A quadcopter pilot steers by a small board camera in the nose, and this part holds it upright between two decks. Take the lens axis as datum.

The decks' inner faces are 37 mm apart, at ±18.5 mm, held by posts 5 mm across at x ±24, with a length tolerance of 0.05 mm. Each deck is 1.5 mm thick and has two round-ended slots, 9.2 x 1.6 mm, centred at x ±9.3. Screws pull the decks onto the posts after this part is in place; it gets no screws of its own.

The camera weighs 12 g, has a 32 mm board with M2 holes on a 24 to 28 mm square, and needs 22 mm clear for its lens. A cable tie up to 3 mm wide passes under the middle, through a slot in the lower deck that runs fore and aft beneath it. It must not rattle in flight. We need 3,000 a year.

With no screws allowed, the decks themselves have to grip the part. Two tabs at top and bottom, 8 mm wide, drop into the slots and locate it. The shoulders stand 37.1 mm apart, 0.1 mm more than the posts, so tightening the decks springs them onto the plate and takes up the play. With posts at the ends of their tolerance, 0.05 to 0.15 mm of pinch remains.

The 1.6 mm slots call for 1.5 mm sheet. I use carbon-epoxy, routed. A cutter leaves a radius in each tab root that would hold the shoulder off the deck, so small round reliefs are cut there. Tab tips are chamfered 0.4 mm to find their slots.

At 41 mm wide, the plate clears each post by 1 mm. The lens opening is 25 mm, with a notch at each side. Four slanted slots, 2.1 mm wide, take any M2 square from 24 to 28 mm. A 3.4 mm notch in the lower edge passes the tie.

The part in build123d (millimetres):

```python
"""Camera plate. Lies flat about its lens axis; y is up when it is fitted."""

from math import sqrt
from build123d import *

PLATE_T = 1.5
M2_SLOT = 2.1
TIGHT_R = 0.8  # the smallest inside corner
STANDOFF_L = 37
CAMERA_W = 41
CAMERA_PINCH = 0.1  # its shoulders are so much taller than the posts: the nose screws spring both plates onto them
TAB_X, TAB_W, TAB_H = 9.3, 8, 2.2
TAB_LEAD = 0.4
LENS_D, LENS_NOTCH_D = 25, 6
CAMERA_PITCH = (24, 28)  # 32 mm board camera, M2
TIE_NOTCH_W, TIE_NOTCH_H = 3.4, 1.3


def screw_slots(pitches, width, diagonal, square=False):
    """Four radial slots for screws between two pitches, on a cross or at the corners of a square."""
    near, far = (p / 2 * (sqrt(2) if square else 1) for p in pitches)
    with BuildSketch() as slots:
        with PolarLocations((near + far) / 2, 4, 45 if diagonal else 0):
            SlotCenterToCenter(far - near, width)
    return slots.sketch


shoulder = (STANDOFF_L + CAMERA_PINCH) / 2
with BuildPart() as plate:
    with BuildSketch() as outline:
        RectangleRounded(CAMERA_W, 2 * shoulder, 1)
        with GridLocations(2 * TAB_X, 0, 2, 1):
            Rectangle(TAB_W, 2 * (shoulder + TAB_H))
        tips = outline.vertices().group_by(Axis.Y)
        chamfer(tips[0] + tips[-1], TAB_LEAD)
        with GridLocations(2 * TAB_X, 2 * shoulder, 2, 2):  # reliefs at the roots of the tabs
            with GridLocations(TAB_W + 2 * TIGHT_R, 0, 2, 1):
                Circle(TIGHT_R, mode=Mode.SUBTRACT)
        with Locations((0, -shoulder)):  # lets a tie pass over the nose slot
            RectangleRounded(TIE_NOTCH_W, 2 * TIE_NOTCH_H, TIGHT_R, mode=Mode.SUBTRACT)
    extrude(amount=PLATE_T, dir=(0, 0, 1))
    with BuildSketch():
        Circle(LENS_D / 2)
        with PolarLocations(LENS_D / 2, 2):
            Circle(LENS_NOTCH_D / 2)
        add(screw_slots(CAMERA_PITCH, M2_SLOT, diagonal=True, square=True))
    extrude(amount=PLATE_T, dir=(0, 0, 1), mode=Mode.SUBTRACT)

result = plate.part
```
